- This part holds the shape of a tail fin near its foot and passes air load from the skins to the fin's core plate.
- Datum: the fin's leading edge at this height, 50 mm above the foot; distances run aft along the chord.
- Skins: symmetrical section, chord 310 mm, greatest thickness 26.6 mm between inside faces, at 39% of the chord.
- Core: a flat plate 5 mm thick on the section's middle plane, from 62 to 217 mm. Its edges sweep aft toward the tip. The part goes on over the tip.
- Load: about 100 N sideways, from 15° of sideslip at 70 m/s.
- Outdoor temperatures; some damp inside the fin.
- Needed: 24 a year.

A 2 mm plate of 6061-T6 across the fin is enough. Its weak places are at the slot's two ends. At the front end a strip about 9 mm deep is left on each side. Even if all 100 N acted at the leading edge, 62 mm ahead, the two strips would see 6200 / (2 × 2 × 9² / 6) = 115 MPa, under half of the alloy's yield strength of 240 MPa. At the rear end the strips are only about 7 mm deep, but the air presses less on the tail. Even an equal share for its 30% of the chord, 30 N at 46 mm behind the slot, gives 1380 / (2 × 2 × 7² / 6) = 42 MPa. Laser cutting gives the curved outline and the slot in one step, without a form tool.

The outline follows both skins less a bond line. It stops at about 95% of the chord, where the tail becomes too thin to be useful.

The slot is 5.16 mm wide, so the 5 mm core slides through and leaves room for glue. It is about 156 mm long. That is slightly more than the core's width, because the swept edges shift within the rib's thickness. At the slot's rear end about 7 mm of metal remains on each side, so the rib stays in one piece while it is handled. I leave out lightening holes, as the slot already takes the middle.

The part in CadQuery (millimetres):

```python
"""Fin root rib. x runs toward the fin's tip from the middle of the plate, y runs aft, and z = 0 is the fin's middle plane. The leading edge, the datum, lies at y = 3455.7."""

import math
import cadquery as cq

BOND = 0.1  # bond line
FIN = dict(root=(0, 3421, 3749, 28), seam=(413, 3708, 3886, 15))
WEB = 2
PLAY = 0.16
FIN_CORE_T = 5
FIN_RIBS = (50, 230)


def between(a, b, f):
    return tuple(p + (q - p) * f for p, q in zip(a, b))


def steps(a, b, count):
    return [a + (b - a) * k / count for k in range(count + 1)]


CHORD_POINTS = [(1 - math.cos(a)) / (1 - math.cos(2.2)) for a in steps(0, 2.2, 24)]


def foil(u):
    """Half the thickness of a wing of thickness 1, at the share u of its chord."""
    return 1.13 * math.sqrt(u) * (1 - u) * (1 + 0.42 * u)


def fin_section(x):
    root, seam = FIN["root"], FIN["seam"]
    return between(root, seam, (x - root[0]) / (seam[0] - root[0]))[1:]


def fin_point(x, u):
    """The inside of the upper skin at x, at the share u of the chord."""
    front, back, thick = fin_section(x)
    return cq.Vector(x, front + (back - front) * u, thick * foil(u) + BOND / 2)


def fin_normal(x, u):
    a, b = (fin_point(x, min(max(math.sqrt(u) + d, 0), 1) ** 2) for d in (-0.001, 0.001))
    return (fin_point(x + 1, u) - fin_point(x, u)).cross(b - a).normalized()


def rib_points(x, thickness):
    """The inside of the upper skin at x, less the bond line; it stops where the trailing edge gets too thin."""
    points = []
    for u in CHORD_POINTS:
        if u < 0.5 or fin_section(x)[2] * foil(u) > 1:
            n = fin_normal(x, u) if u else cq.Vector(0, -1, 0)
            skin = [fin_point(x + s * thickness / 2, u) for s in (1, -1)]
            p = min(skin, key=lambda p: p.y * n.y + p.z * n.z) - n * (BOND * 0.8)
            points.append((p.y, p.z))
    return points


def fin_core_edges(x):
    front, back, _ = fin_section(x)
    return front + 0.2 * (back - front), back - 0.3 * (back - front)


def fin_rib(x):
    top = rib_points(x, WEB)
    bottom = [(y, -z) for y, z in reversed(top)]
    parameters = [float(k) for k in range(len(top))]
    slot_front = fin_core_edges(x - WEB / 2)[0] - PLAY
    slot_back = fin_core_edges(x + WEB / 2)[1] + PLAY
    return (
        cq.Workplane("YZ")
        .workplane(offset=-WEB / 2)
        .spline(top, parameters=parameters)
        .lineTo(*bottom[0])
        .spline(bottom, parameters=parameters)
        .close()
        .moveTo((slot_front + slot_back) / 2, 0)
        .rect(slot_back - slot_front, FIN_CORE_T + PLAY)
        .extrude(WEB)
    )


result = fin_rib(FIN_RIBS[0])
```
